The front half of a toy sewing machine's body meets the rear half on the machine's middle plane, hides the drive and leaves a cloth opening of at least 70 × 50 mm beside the needle at x = −74. From the base's centre at bed level (x toward the crank, z up), it holds half of two guides, 10 × 25 × 3 mm, at x = −74, z = 39.5 and 93, and one end of a 4 × 35 mm pivot pin at (−4, 73.5) that takes 100 N in a jam at mid-stroke; 2.9 × 25 mm screws join the halves at (−49, 55) and (62.5, 73.5), 3 mm pins of the rear half enter 4 mm deep at (28, 91) and (30, 20), and base screws rise at x = 30 and 66, 17 mm forward. Inside, a 2 mm lever swings on the pivot pin, 8 mm forward, and drives a 6 mm needle bar that runs through the head 6 mm forward; a 0.7 mm needle plate on the bed lies under the body's toe as far as x = 12. Outside it carries an M3 thread tensioner at (64.5, 57), pegs with 3.5 mm shanks at (51.5, 67) and (70, 35), and a spool cradle at (66, 14.5), beside a 57 mm handwheel turning about z = 57 from x = 76; 50,000 a year.

So many seats in one piece call for injection moulding, in ABS, which also takes cement for pegs, cradle and nut. Walls are 2 mm with 3° of draft, and the mould parts on the middle plane.

- **Guides:** they drop into grooves that taper to the guide's size at the floor, so closing the body centres them.
- **Pivot:** a boss holds about 8.3 mm of the pin. Even if it took the whole 100 N, the pressure would be 100 / (4 × 8.3) = 3 MPa.
- **Locating pins:** one socket fits closely; the other is 0.4 mm wider, so small errors in spacing do not jam the halves.
- **Tensioner:** a hexagonal pocket inside holds an M3 lock nut. Outside, a plain 5.3 mm post carries discs and thread and stops the knob.
- **Handwheel:** a recess of 32 mm radius leaves 3.5 mm round the wheel.

Raised trim stands 0.7 to 3 mm proud, and the wall behind all but the 0.7 mm step follows, which keeps it nearly even.

The model, in FreeCAD:

```python
"""Front shell. z = 0 is 36 mm below the bed, y = 0 the middle plane; the front faces -y."""

import FreeCAD as App
import Part
from FreeCAD import Vector
from math import cos, hypot, radians, sin, sqrt, tan

BED = 36
PLATE_T = 0.7
PLATE_X = (-82, -45, 12)
BODY_SCREWS = [(x, y) for x in (30, 66) for y in (-17, 17)]
PIP_L = 1
SEAM = [(-3, 32, 3.5), (4, 37, 3.5), (11, 41, 3.5), (15.5, 46, 3.5), (18, 53, 3.5), (18.5, 63, 3.5), (16, 72.5, 3.5),
        (10.5, 81, 3.5), (2.5, 87, 3.5), (-7, 91, 4), (-19, 93, 4), (-31, 91, 4.5), (-40.5, 85.5, 4.5), (-46.5, 78, 5),
        (-52.5, 70.5, 5), (-58, 66.5, 5), (-63.5, 65, 5), (-68.5, 68.5, 5), (-69.5, 76, 5), (-68.5, 90, 4.5),
        (-67, 110, 4), (-66.5, 127, 4), (-66.5, 136, 4), (-64.5, 141.5, 4), (-59, 143.5, 4), (-52, 143, 4.5),
        (-45, 141.5, 5), (-40, 138, 5), (-36, 133.5, 5), (-31.5, 130, 5), (-25.5, 128, 5), (-19, 128.5, 5),
        (-10, 131, 5.5), (0, 134, 6), (14, 138, 6.5), (27, 141.5, 7), (40, 144, 8), (52, 145, 9), (62, 143.5, 10),
        (72, 138.5, 10), (79.5, 131.5, 9), (84, 123.5, 7), (85, 112, 5), (85, 93, 5), (85, 75, 5), (84.5, 67, 5),
        (82.5, 61.5, 5), (78.5, 57, 4.5), (74.5, 53, 4), (73.5, 48.5, 3), (75.5, 44, 2.5), (80.5, 40, 2.5),
        (86.5, 36, 2.5), (92, 32, 2.5)]
HALF, SPLAY, WALL, DRAFT, REACH = 19.5, 0.035, 2, 3, 27
HEAD_X, HEAD_Z, HEAD_HALF = (-82, -62.5), (61.5, 133.5), (14.5, 17)
AXIS_Z = 93
PILLAR = [(23.5, 30, 0), (35, 30, 0), (35, 86, 0), (48, 86, 0), (48, 100, 0), (23.5, 100, 0)]
BAND = [(23.5, 92, 0), (48, 92, 0), (48, 100, 0), (39, 100, 0), (31, 112.5, 9), (-37.5, 112.5, 11),
        (-55.5, 138.5, 2.8), (-55.5, 82.5, 2.5), (-63.5, 79.5, 2.5), (-61.5, 74, 2.5), (-50, 78.5, 14), (-39, 102, 9), (23.5, 102, 5)]
TRIM_H, PANEL_H, STEP_H = 1.5, 3, 0.7
RING_X, RING_R, RING_END, PANEL_R, PANEL_END = 73, 35.5, 82, 28, 74.5
RECESS_R, RECESS_X = 32, 73.3
SHELL_SCREWS = [(-49, 91, 15.5, 0), (62.5, 109.5, 20.5, 5)]  # x, z, depth of the seat, depth where the bosses meet
SCREW_HOLE = 3.2
PILOT = 2.3
WELL_D = 6.2
BODY_SCREW_L = 9.5
PIVOT_PIN_L = 35
SEAM_PINS = [(28, 127, 2.9), (30, 56, 3.3)]  # x, z, socket at its floor: one locates, the other has room
KNOB_X = 64.5
KNOB_FACE = 36.5
PAD_DEPTH = 25.2
NUT_DEPTH = 22.7
NUT_AF = 5.5
DISC_D = 13
DISC_POST_D, KNOB_HUB_L, KNOB_TRAVEL = 5.3, 5, 1
PEGS = [(51.5, 103), (70, 71)]
PEG_SHANK = 3.5
SPOOL_X = 66
CRADLE_T, TONGUE_X, TONGUE_W = 1.6, 8, 3
HUB_D = 8
SHAFT_D = 4
NEEDLE_X = -74
BRACKET_T = 2
PIVOT_X = -4
PIVOT_Z = 109.5
LEVER_Y = -8
GUIDE = (10, 25, 3)
GUIDE_Z = (75.5, 129)
DISC_POST_END = KNOB_FACE - KNOB_HUB_L - KNOB_TRAVEL


def refined(shape):
    """The shape with faces and edges merged that continue each other."""
    unifier = Part.ShapeUpgrade.UnifySameDomain(shape, True, True, True)
    unifier.build()
    return unifier.shape()


def polygon(points):
    """A closed wire through the points."""
    return Part.makePolygon([*points, points[0]])


def slab(face):
    """A flat face at z = 0 made 10 mm thick, downwards."""
    return face.extrude(Vector(0, 0, -10))


def top_face(block):
    return max(block.Faces, key=lambda f: f.CenterOfMass.z)


def fillet_at(face, x, y, radius):
    """Round the corner of a flat face that is nearest to (x, y)."""
    block = slab(face)
    corner = min(block.Edges, key=lambda e: e.CenterOfMass.distanceToPoint(Vector(x, y, -5)))
    return top_face(block.makeFillet(radius, [corner]))


def rounded(corners):
    """A polygon from (x, y, corner radius)."""
    face = Part.Face(polygon([Vector(x, y, 0) for x, y, _ in corners]))
    for x, y, radius in corners:
        if radius:
            face = fillet_at(face, x, y, radius)
    return face


def side(x, rise=0):
    """Depth of the shell's side from the seam."""
    return HALF + rise + SPLAY * x


def arm(wall):
    """Pillar and arm: sections from the seam up the drafted wall and round the edge."""
    sections = []
    run = [float(sum(hypot(b[0] - a[0], b[1] - a[1]) for a, b in zip(SEAM[:k], SEAM[1:]))) for k in range(len(SEAM))]
    for climb, turn in [(0, 0), (1, 0), (1, 21), (1, 42), (1, 63), (1, 84)]:
        points = []
        for k, (x, z, radius) in enumerate(SEAM):
            before, here, after = (Vector(SEAM[i][0], 0, SEAM[i][1]) for i in (max(k - 1, 0), k, min(k + 1, len(SEAM) - 1)))
            steps = [step for step in (here - before, after - here) if step.Length > 0]
            way = sum((step * (1 / step.Length**2) for step in steps), Vector()).normalize()
            r = max(radius - wall, 1)
            straight = climb * (side(x, -wall) - 1.2 * r)
            point = here + Vector(way.z, 0, -way.x) * (wall + straight * tan(radians(DRAFT)) + r * (1 - cos(radians(turn))))
            depth = climb * (side(point.x, -wall) - 1.2 * r * (1 - sin(radians(turn)) / sin(radians(84))))
            points.append(point - Vector(0, depth, 0))
        curve = Part.BSplineCurve()
        curve.interpolate(Points=points, Parameters=run)
        sections.append(Part.Wire([curve.toShape(), Part.makeLine(points[-1], points[0])]))
    ends = [Part.Face(sections[0]), Part.Face(sections[-1])]
    lofts = [Part.makeLoft(sections[:2], False, True), Part.makeLoft(sections[1:], False, False, False, 8)]
    skin = [face for loft in lofts for face in loft.Faces]
    shell = Part.makeCompound([*skin, *ends])
    shell.sewShape()
    solid = Part.makeSolid(shell)
    if not solid.isValid():
        solid.fix(1e-7, 1e-7, 1e-7)
    return solid


def head_block(wall, end):
    x0, z0, z1, slope = HEAD_X[0] + wall, HEAD_Z[0] + wall, HEAD_Z[1] - wall, tan(radians(DRAFT))
    outline = rounded([(x0, 0, 0), (x0 + 0.8, wall - HEAD_HALF[0], 3 - wall), (end - 0.8, wall - HEAD_HALF[1], 0.5), (end, 0, 0)])
    drafted = Part.Face(polygon([Vector(0, 0, z0), Vector(0, 0, z1), Vector(0, -REACH, z1 - REACH * slope),
                                 Vector(0, -REACH, z0 + REACH * slope)])).extrude(Vector(x0, 0, 0))
    return refined(outline.extrude(Vector(0, 0, z1 - z0)).translated(Vector(0, 0, z0)).common(drafted))


def raised(outline, rise, wall=0):
    """Trim that stands so high on the side."""
    foot, top = (outline.OuterWire.makeOffset2D(0.5 - wall - lean, join=2).Wires[0] for lean in (0, REACH * tan(radians(1.5))))
    block = Part.makeLoft([foot, top.translated(Vector(0, 0, REACH))], True, True)
    under = Part.Face(polygon([Vector(-100, 1, 0), Vector(-100, -side(-100, rise - wall), 0),
                               Vector(100, -side(100, rise - wall), 0), Vector(100, 1, 0)])).extrude(Vector(0, 0, 200))
    return refined(block.rotated(Vector(0, 0, 0), Vector(1, 0, 0), 90).common(under))


def half_moon(r, end, corner):
    high = sqrt(r**2 - (end - RING_X) ** 2)
    upper, lower = Vector(end, AXIS_Z + high, 0), Vector(end, AXIS_Z - high, 0)
    arc = Part.Arc(upper, Vector(RING_X - r, AXIS_Z, 0), lower).toShape()
    face = Part.Face(Part.Wire([arc, Part.makeLine(lower, upper)]))
    for point in (upper, lower):
        face = fillet_at(face, point.x, point.y, corner)
    return face


def trim():
    """The raised band along the arm, and the ring round the wheel."""
    outline = top_face(refined(slab(rounded(BAND)).fuse(slab(half_moon(RING_R, RING_END, 9)))))
    outline = fillet_at(outline, 38.5, 101, 2)
    return fillet_at(outline, 37.5, 92, 1)  # lies within the pillar's trim


def post(x, z, d, start, end=REACH, taper=0.6):
    """A round boss or hole along y between two depths, d across at the first and wider at the second."""
    length = abs(end - start)
    at, way = Vector(x, -start, z), Vector(0, 1 if start > end else -1, 0)
    if taper:
        return Part.makeCone(d / 2, d / 2 + length * tan(radians(taper)), length, at, way)
    return Part.makeCylinder(d / 2, length, at, way)


def rib(x, z, wide, high, start, end=REACH, taper=0.6):
    """The same, square."""
    grown = 2 * abs(end - start) * tan(radians(taper))
    sections = []
    for depth, w, h in [(start, wide, high), (end, wide + grown, high + grown)]:
        sections.append(polygon([Vector(x + i * w / 2, -depth, z + k * h / 2) for i, k in [(-1, -1), (1, -1), (1, 1), (-1, 1)]]))
    return Part.makeLoft(sections, True, True)


def notch(x0, x1, z0, z1, depth):
    """An opening from the seam in the head's top or floor."""
    outline = rounded([(x0 - 0.4, 0, 0), (x0, -depth, 3), (x1, -depth, 3), (x1 + 0.4, 0, 0)])
    return outline.extrude(Vector(0, 0, z1 - z0)).translated(Vector(0, 0, z0))


def bare_shell(wall):
    """The outside of a half without its details or, with a wall, the room in it."""
    trims = refined(raised(trim(), TRIM_H, wall).fuse(raised(rounded(PILLAR), TRIM_H, wall)))
    parts = [head_block(wall, HEAD_X[1] - wall), trims, raised(half_moon(PANEL_R, PANEL_END, 3), PANEL_H, wall)]
    if wall:
        parts.append(rib(HEAD_X[1] - 1, PIVOT_Z + 1, 9, 40, HEAD_HALF[1] - wall - 0.6, 0, DRAFT))  # way for the lever
    else:
        parts.append(raised(rounded([(30, 30, 0), (47.5, 30, 0), (47.5, 90, 0), (30, 90, 0)]), STEP_H))
    body = arm(wall)
    for piece in parts:
        body = refined(body.fuse(piece))
    return refined(body.cut(Part.makeBox(400, 400, BED, Vector(-200, -200, 0))))


def recess_wall():
    return rib(RECESS_X, 95, 1.6, 90, 0)


def shell_outside():
    body = refined(bare_shell(0).fuse(post(KNOB_X, AXIS_Z, DISC_D, PAD_DEPTH, PAD_DEPTH - 1.5)))
    # carries the discs and the thread, and stops the knob
    body = refined(body.fuse(post(KNOB_X, AXIS_Z, DISC_POST_D, DISC_POST_END, PAD_DEPTH)))
    for x, z, seat, _ in SHELL_SCREWS:
        body = refined(body.cut(post(x, z, WELL_D, seat)))
    return body


def sole_boss(x, y, high):
    """Stands on the bed, joined to the side."""
    outline = rounded([(x - 2.8, y + 2.8, 2.5), (x - 3, -REACH, 0), (x + 3, -REACH, 0), (x + 2.8, y + 2.8, 2.5)])
    back = -REACH - 1
    under = Part.Face(polygon([Vector(x - 4, 0, BED - 1), Vector(x - 4, 0, BED + high + 0.02 * y),
                               Vector(x - 4, back, BED + high - 0.02 * (back - y)),
                               Vector(x - 4, back, BED - 1)])).extrude(Vector(8, 0, 0))
    return refined(outline.extrude(Vector(0, 0, high + 1)).translated(Vector(0, 0, BED)).common(under))


def guide_pocket(z):
    """A groove that tapers to the guide's size at its floor."""
    slot = rib(NEEDLE_X, z, GUIDE[0], GUIDE[2], GUIDE[1] / 2 + 0.05, 6)
    pocket = refined(rib(NEEDLE_X - 1, z, GUIDE[0] + 5, GUIDE[2] + 3, 7).cut(slot))
    return refined(pocket.cut(rib(NEEDLE_X, z, PRESSER_COIL[0] + 0.3, GUIDE[2] + 5, 10.5, 6)))


def shell_fittings():
    # Bosses and ribs
    fittings = [recess_wall(), post(PIVOT_X, PIVOT_Z, 7.5, BRACKET_T / 2 + 0.15 - LEVER_Y)]
    for x, z, seat, meet in SHELL_SCREWS:
        fittings += [post(x, z, 6.2, meet), post(x, z, WELL_D + 3, seat - WALL)]
    fittings += [post(x, z, socket + 2.6, 0.2) for x, z, socket in SEAM_PINS]
    fittings += [guide_pocket(z) for z in GUIDE_Z] + [sole_boss(x, y, BODY_SCREW_L) for x, y in BODY_SCREWS[::2]]
    fittings += [rib(HEAD_X[1] - 2, PIVOT_Z, 1.2, 26, BRACKET_T / 2 + 0.3 - LEVER_Y), post(KNOB_X, AXIS_Z, 9, NUT_DEPTH - 3)]
    return fittings


def shell_room():
    room = bare_shell(WALL)
    for fitting in shell_fittings():
        room = refined(room.cut(fitting))
    return room


def shell_openings():
    """Windows and holes. The one round the wheel's hub matches the rear half's, which slides in 1 mm high and then drops onto the base."""
    along = Vector(1, 0, 0)
    left, right = NEEDLE_X - 3.3, NEEDLE_X + 3.3
    recess = refined(Part.makeCylinder(RECESS_R, 20, Vector(RECESS_X, 0, AXIS_Z), along).cut(recess_wall()))
    openings = [recess, Part.makeCylinder(HUB_D / 2 + PIP_L + 0.5, 4, Vector(RECESS_X - 2, 0, AXIS_Z), along),
                notch(left, right, HEAD_Z[1] - 2.8, HEAD_Z[1] + 1, 9.5), notch(left, right + 4.5, HEAD_Z[0] - 1, HEAD_Z[0] + 3, 9.7),
                post(PIVOT_X, PIVOT_Z, SHAFT_D, PIVOT_PIN_L / 2 + 0.2, 4)]
    openings += [post(x, z, SCREW_HOLE, seat + 0.1, -3) for x, z, seat, _ in SHELL_SCREWS]
    nut_r = (NUT_AF + 0.12) / cos(radians(30)) / 2  # takes a nut ISO 10511 M3
    nut_seat = Part.Face(polygon([Vector(KNOB_X + nut_r * cos(radians(a)), -NUT_DEPTH, AXIS_Z + nut_r * sin(radians(a)))
                                  for a in range(0, 360, 60)])).extrude(Vector(0, 3.4, 0))
    openings += [nut_seat, post(KNOB_X, AXIS_Z, SCREW_HOLE, DISC_POST_END + 0.1, 19), post(31, 40, 1.5, 21, taper=0)]
    openings += [post(x, z, PEG_SHANK + 0.1, 19, taper=0) for x, z in PEGS]
    openings += [post(x, z, socket, side(x, -WALL), 0, 0.5) for x, z, socket in SEAM_PINS]
    return openings


def shell_sole():
    # Taken from below: pilot holes, and room for the needle plate and the cradle's tongues
    cuts = [Part.makeCone(PILOT / 2, PILOT / 2 - 0.11, BODY_SCREW_L + 1, Vector(x, y, BED), Vector(0, 0, 1))
            for x, y in BODY_SCREWS[::2]]
    cuts += [Part.makeBox(20, REACH, PLATE_T + 0.1, Vector(PLATE_X[2] - 19.5, -REACH, BED))]
    toe = Part.Face(polygon([Vector(0, 0, BED), Vector(5.2, 0, BED), Vector(7.5, -REACH, BED), Vector(0, -REACH, BED)]))
    cuts += [toe.extrude(Vector(0, 0, 2.5))]  # a land at the toe's tip
    tongues = [Vector(SPOOL_X + x - TONGUE_W / 2 - 0.1, -REACH, BED) for x in (-TONGUE_X, TONGUE_X)]
    return cuts + [Part.makeBox(TONGUE_W + 0.2, 8, CRADLE_T + 0.1, at) for at in tongues]


PRESSER_COIL = (8, 0.6)

part = refined(shell_outside().cut(shell_room()))
for opening in shell_openings() + shell_sole():
    part = refined(part.cut(opening))

result = part
Part.show(result)
```
